The main transformer of a 40 A plasma cutter has two windings, one over the other, on the centre leg of a ferrite E core pair. This part carries them. Sizes count from the leg's centre.

- Leg: 27 x 19.6 mm, at most 27.4 x 20 after firing. One half enters from each end. The corners at its root have a 0.5 mm radius.
- Core window: at least 44.2 mm across, over leg and both windings, and 44.4 mm high.
- Windings with their insulation: 10.4 mm of build and 41.6 mm of height, margins included.
- Each winding's two ends leave at the top in 4.2 mm sleeves, 5 mm apart. They pass the core's open sides, 17.6 mm from the centre for the first winding and 23 mm on the opposite side for the second.
- 4,000 a year.
- The windings run warm, and the first is fed from rectified mains at 325 V. The material must insulate and put itself out.

The smallest core window decides the walls. Half of 44.2 mm, less half of a 20.8 mm bore, leaves 11.7 mm. The windings take 10.4 mm of that, so a tube wall of 1.2 mm and cheeks that stand 0.1 mm above the finished coil would just fill it. The bobbin is built so on the core's open sides. Glass-filled PBT is stiff enough to mould and wind at 1 mm, and this grade is V0.

Toward the core's outer legs, such cheeks would measure 20.8 + 2 x 11.7 = 44.2 mm across, which leaves no play in the smallest window: a bobbin moulded slightly large wouldn't enter. So the outsides of the cheeks and of the tube's wall both lie 0.2 mm further in on each of the two sides that face these legs. The cheeks measure 43.8 mm across and keep 0.2 mm to the ferrite on each side. The wall there is 1 mm, about as thin as the cheeks' outer ends, and the finished coil measures 20.8 + 2 x (1 + 10.4) = 43.6 mm across. The cheeks so still stand 0.1 mm above it and keep the ferrite's edges off its insulation when the core halves go in.

The height is 44 mm, which leaves 0.4 mm in the lowest window. The cheeks are 1.2 mm thick at mid-width and thin outward by 0.5°, so that two side slides can leave.

The bore measures 28.2 x 20.8 mm at its mouths and narrows to 27.8 x 20.4 mm in the middle, where the mould's two pins meet. The largest leg still has 0.2 mm on each side. A 1 mm radius at each mouth clears the ferrite's corners.

Two notches in the upper cheek, one on each open side, let the ends out. They are 12 mm wide for 5 + 4.2 = 9.2 mm of sleeves. The cheeks' roots have a 0.6 mm radius.

The part in CadQuery (millimetres):

```python
"""Bobbin."""

import math

import cadquery as cq

ROOT_R = 0.6
CORE_W = 65
CORE_T = 27
BOBBIN_H, BOBBIN_WALL, BOBBIN_MOUTH_R, BOBBIN_BORE = 44, 1.2, 1, (28.2, 20.8)  # for a leg of up to 27.4 x 20, and a window of at least 44.2 x 44.4
WINDOW_PLAY = 0.2  # off the cheeks and the tube's wall, on each side that faces an outer leg of the core
WINDING_T = 4.6
BARRIER_T = 0.8
MARGIN = 3.8
LEAD_NOTCH = 12
WINDING_H = BOBBIN_H - 2 * BOBBIN_WALL
WINDING_TOP = WINDING_H / 2 - MARGIN
DRAFT = 0.5


def round_bobbin(build, play=0):
    """The outline that lies build outside the bobbin's bore, less play toward the core's outer legs."""
    return (
        cq.Sketch()
        .rect(BOBBIN_BORE[0] + 2 * build, BOBBIN_BORE[1] + 2 * (build - play))
        .vertices()
        .fillet(0.5 + build)
    )


def around_core(edge):
    """Whether an edge lies no further out than the tube's walls."""
    centre = edge.Center()
    return (
        abs(centre.x) < BOBBIN_BORE[0] / 2 + BOBBIN_WALL + 0.1
        and abs(centre.y) < BOBBIN_BORE[1] / 2 + BOBBIN_WALL + 0.1
    )


cheek = BOBBIN_WALL + 2 * WINDING_T + BARRIER_T + 0.5
base = cq.Workplane("XY", origin=(0, 0, -BOBBIN_H / 2))

# the winding space widens outwards from the middle
z0 = WINDING_H / 2
z1 = z0 + CORE_T * math.tan(math.radians(DRAFT))
winding = (
    cq.Workplane("XZ")
    .polyline([(0, z0), (CORE_T, z1), (CORE_T, -z1), (0, -z0), (-CORE_T, -z1), (-CORE_T, z1)])
    .close()
    .extrude(CORE_W / 2, both=True)
)
core = base.placeSketch(round_bobbin(BOBBIN_WALL, WINDOW_PLAY)).extrude(BOBBIN_H)

body = base.placeSketch(round_bobbin(cheek, WINDOW_PLAY)).extrude(BOBBIN_H).cut(winding).union(core)
body = (
    body.edges()
    .filter(lambda e: around_core(e) and 1 < abs(e.Center().z) < BOBBIN_H / 2 - ROOT_R)
    .fillet(ROOT_R)  # the cheeks' roots
)

bore = base.placeSketch(round_bobbin(0)).extrude(BOBBIN_H / 2, taper=DRAFT)
body = body.cut(bore).cut(bore.mirror("XY"))

notch_x = BOBBIN_BORE[0] / 2 + BOBBIN_WALL
notches = (
    cq.Workplane("XY", origin=(0, 0, WINDING_TOP))
    .pushPoints([(side * (CORE_T + notch_x) / 2, 0) for side in (-1, 1)])
    .rect(CORE_T - notch_x, LEAD_NOTCH)
    .extrude(BOBBIN_H / 2 - WINDING_TOP)
)
body = body.cut(notches)  # way out for a winding's ends

result = (
    body.edges()
    .filter(
        lambda e: abs(e.Center().z) > BOBBIN_H / 2 - 0.01
        and abs(e.Center().x) < BOBBIN_BORE[0] / 2 + 0.1
        and abs(e.Center().y) < BOBBIN_BORE[1] / 2 + 0.1
    )
    .fillet(BOBBIN_MOUTH_R)
)
```
